- The last and most heavily loaded wheel of a gearbox: 480 Nm at peak, 190 rpm, both ways, dipping in oil.
- Driving pinion: 16 teeth, module 2.5, 20° pressure angle, 13.54° right-hand helix, profile shift +0.35, 54 mm wide, 90 mm away. Ratio 3.375.
- Shaft seat: 50 mm, ground, with a key 14 wide and 9 high, of which 3.5 mm stands in the wheel.
- Endways it is held between a shaft collar and a spacer, 60 mm apart. The mesh is centred 25 mm from the collar.
- It must pass a 148 mm gap on its way into the housing.
- Yearly volume 1,500; tooth flanks can't be finished once hard.

Sixteen teeth times 3.375 gives 54, left-handed. The pinion's shift of +0.35 is answered with −0.35 here, so the centres stay at 90 mm. The tips come to 142 mm, which passes the 148 mm gap.

At 480 Nm the teeth carry 480/0.0694 = 6.9 kN. They are 50 mm wide, 2 mm less than the pinion at each side, so small endways shifts cost no contact. The steel is 31CrMoV9, hobbed and then nitrided: the skin gets hard without a quench, and the hobbed flanks can stay as they are. The bore is ground afterwards.

An 80 mm hub adds 10 mm on the spacer's side and fills the 60 mm space. It makes room for a 50 mm key, which bears 19,200 N/(3.5 × 36 mm) = 152 MPa. Within the teeth's width a 45 mm key would see 177 MPa.

CAD program (CadQuery, mm):

```python
"""Output wheel."""

from math import acos, atan, cos, degrees, pi, radians, sin, tan
import cadquery as cq

CENTRES = 90
PINION_1, WHEEL_1 = (2, 27, 30, -1, 0), (2, 59, 26, 1, 0)
PINION_2, WHEEL_2 = (2.5, 16, 54, 1, 0.35), (2.5, 54, 50, -1, -0.35)
HELIX = {a[0]: degrees(acos(a[0] * (a[1] + b[1]) / 2 / CENTRES)) for a, b in ((PINION_1, WHEEL_1), (PINION_2, WHEEL_2))}
PRESSURE_ANGLE, TOOTH_CHAMFER = 20, 1
BACKLASH = 0.08  # off each gear; the pinions' crowning and tip relief of 0.01 are not drawn
HUB_2 = (80, 10)
WHEEL_2_KEY = (14, 9, 50, 5.5, 3.8)
CHAMFER = 1


def polar(r, angle, about=(0, 0)):
    return about[0] + r * cos(radians(angle)), about[1] + r * sin(radians(angle))


def pitch_radius(gear):
    return gear[0] * gear[1] / 2 / cos(radians(HELIX[gear[0]]))


def lead(gear):
    return gear[3] * 2 * pi * pitch_radius(gear) / tan(radians(HELIX[gear[0]]))


def gear_profile(gear, hub):
    """Outside of a gear blank, from the face without a hub."""
    tip, width = pitch_radius(gear) + gear[0] * (1 + gear[4]), gear[2]
    rim = [(tip - TOOTH_CHAMFER, 0), (tip, TOOTH_CHAMFER), (tip, width - TOOTH_CHAMFER), (tip - TOOTH_CHAMFER, width)]
    r, end = hub[0] / 2, width + hub[1]
    return rim + [(r + 1, width), (r, width + 1), (r, end - CHAMFER), (r - CHAMFER, end)]


def teeth(gear):
    """Involute helical teeth from z = 0 to the face width, one of them on +X at z = 0."""
    module, count, width, _, shift = gear
    r = pitch_radius(gear)
    angle = atan(tan(radians(PRESSURE_ANGLE)) / cos(radians(HELIX[module])))
    base, root, tip = r * cos(angle), r + (shift - 1.25) * module, r + (shift + 1.05) * module
    start = max(base, root + 0.45 * module)
    half = lambda radius: degrees((pi / 2 + 2 * shift * tan(radians(PRESSURE_ANGLE))) / count - BACKLASH / 2 / r + tan(angle) - angle - tan(acos(base / radius)) + acos(base / radius))
    flank = [(root + up * module, half(start) + degrees((out + 1.3 / count) * module / root)) for up, out in ((0, 0.29), (0.12, 0.07))]  # the hob's root radius
    flank += [(radius, half(radius)) for radius in (start + (tip - start) * k / 5 for k in range(6))]
    section = cq.Workplane("XY")
    for turn in (360 * k / count for k in range(count)):
        rise = [polar(radius, turn - a) for radius, a in flank]
        fall = [polar(radius, turn + a) for radius, a in reversed(flank)]
        section = (
            section.spline(rise)
            .lineTo(*fall[0])
            .spline(fall)
            .lineTo(*polar(root, turn + 360 / count - flank[0][1]))
        )
    return section.close().twistExtrude(width, 360 * width / lead(gear))


gear = WHEEL_2
hub = HUB_2
d = 50
key = WHEEL_2_KEY

length, r, c = gear[2] + hub[1], d / 2, CHAMFER
blank = (
    cq.Workplane("XZ")
    .polyline([(r + c, 0), *gear_profile(gear, hub), (r + c, length), (r, length - c), (r, c)][:9] + [(r, length - c), (r, c)])
    .close()
    .revolve(360, (0, 0, 0), (0, 1, 0))
) if False else (
    cq.Workplane("XZ")
    .polyline([(r + c, 0), *gear_profile(gear, hub), (r + c, length), (r, length - c), (r, c)])
    .close()
    .revolve(360, (0, 0, 0), (0, 1, 0))
)
hub_body = cq.Workplane("XY", origin=(0, 0, gear[2])).circle(hub[0] / 2 + 2).extrude(hub[1])
keyway = cq.Workplane("XY").box(r + key[4], key[0], length, centered=(False, True, False))

result = blank.intersect(teeth(gear).union(hub_body)).cut(keyway)
```
